- Sliding bolt that keeps a granulator's rotor from turning while its knives are changed.
- Datum: the foot of its housing; inward is minus, toward the flywheel.
- The housing has a 20 mm bore, 125 mm long.
- Flywheel holes: 22 mm across, 28 mm deep, starting at -45 mm. Between lie cover sheets with 22 mm holes.
- Travel 50 mm. Drawn back, the bolt clears the flywheel by at least 20 mm.
- A handle with an M8 thread and a 10 mm stem sticks out through a slot, at +72 mm when drawn back.
- A spring ball (4.5 mm, 1.5 mm stroke) at +14 mm holds either end position.
- An 8 mm safety pin at +38 mm, square to the handle, bars the drawn-back bolt.
- Someone pulling on a wrench puts 280 N·m on the rotor: 1.1 kN at the bolt, along the handle's direction.
- 40 a year.

Pushed in, the bolt enters the flywheel by 22 mm, with 6 mm left to the hole's bottom. That makes it 104 mm long, from -17 to +87 mm when drawn back. It is turned from C45 to 19.9 mm, with a tapered tip that finds the hole.

It works as a cantilever. 1.1 kN at 56 mm from the housing bends the solid section to 79 MPa, which C45 takes easily.

Two round grooves, 50 mm apart and 1.15 mm deep, catch the ball at each end of the travel. The 9 mm cross hole for the safety pin lies just outside the housing when the bolt is in use. It runs square to the load, through the middle of the section, where it costs little strength. The handle's hole, with a flat spot face, stays inside the housing.

CAD program (build123d, mm):

```python
"""Lock bolt. The plunger's ball drops into a groove at each end of the travel, and the shotbolt into the cross hole of the withdrawn bolt."""

from build123d import *

CLEAR = {4: 4.5, 5: 5.5, 6: 6.6, 8: 9, 10: 11, 12: 13.5, 16: 17.5}  # ISO 273, medium
PIN_PLAY = 0.1
LOCK_D = 20
LOCK_TRAVEL = 50
LOCK_HANDLE_AT = 72
LOCK_TIP = -17
LOCK_TAIL = LOCK_HANDLE_AT + 15
LOCK_SPOT_FACE = (13, 2)
DETENT_AT = 14
DETENT_GROOVE = (2.5, 1.15)
SHOTBOLT_AT = 38
SHOT_PIN_D = 8
LOW = (Align.CENTER, Align.CENTER, Align.MIN)
CUT = Mode.SUBTRACT


def outline(corners):
    if sum(a[0] * b[1] - a[1] * b[0] for a, b in zip(corners, [*corners[1:], corners[0]])) < 0:
        corners = corners[::-1]
    with BuildSketch() as sketch:
        Polygon(*[c[:2] for c in corners], align=None)
        for corner in corners:
            if len(corner) > 2:
                fillet(sketch.vertices().sort_by_distance((*corner[:2], 0))[0], corner[2])
    return sketch.sketch


def aim(point, way):
    return Plane(origin=point, z_dir=way).location


def drill(points, way, diameter, depth):
    with Locations(*[aim(p, way) for p in points]):
        Cylinder(diameter / 2, depth, align=LOW, mode=CUT)


def lathe(profile, mode=Mode.ADD):
    revolve(Plane.XZ * outline(profile), Axis.Z, mode=mode)


def lock_bolt_flank():
    r = (LOCK_D - PIN_PLAY) / 2
    return [(r - 3, LOCK_TIP), (r, LOCK_TIP + 5), (r, LOCK_TAIL - 1), (r - 1, LOCK_TAIL)]


radius, deep = DETENT_GROOVE
with BuildPart() as bolt:
    lathe([(0, LOCK_TIP), *lock_bolt_flank(), (0, LOCK_TAIL)])
    with Locations((0, 0, DETENT_AT), (0, 0, DETENT_AT + LOCK_TRAVEL)):
        Torus((LOCK_D - PIN_PLAY) / 2 - deep + radius, radius, mode=CUT)
    drill([(0, LOCK_D / 2, LOCK_HANDLE_AT)], (0, -1, 0), 8, LOCK_D)
    drill([(0, LOCK_D / 2, LOCK_HANDLE_AT)], (0, -1, 0), *LOCK_SPOT_FACE)
    drill([(-LOCK_D / 2, 0, SHOTBOLT_AT)], (1, 0, 0), CLEAR[SHOT_PIN_D], LOCK_D)

result = bolt.part
```
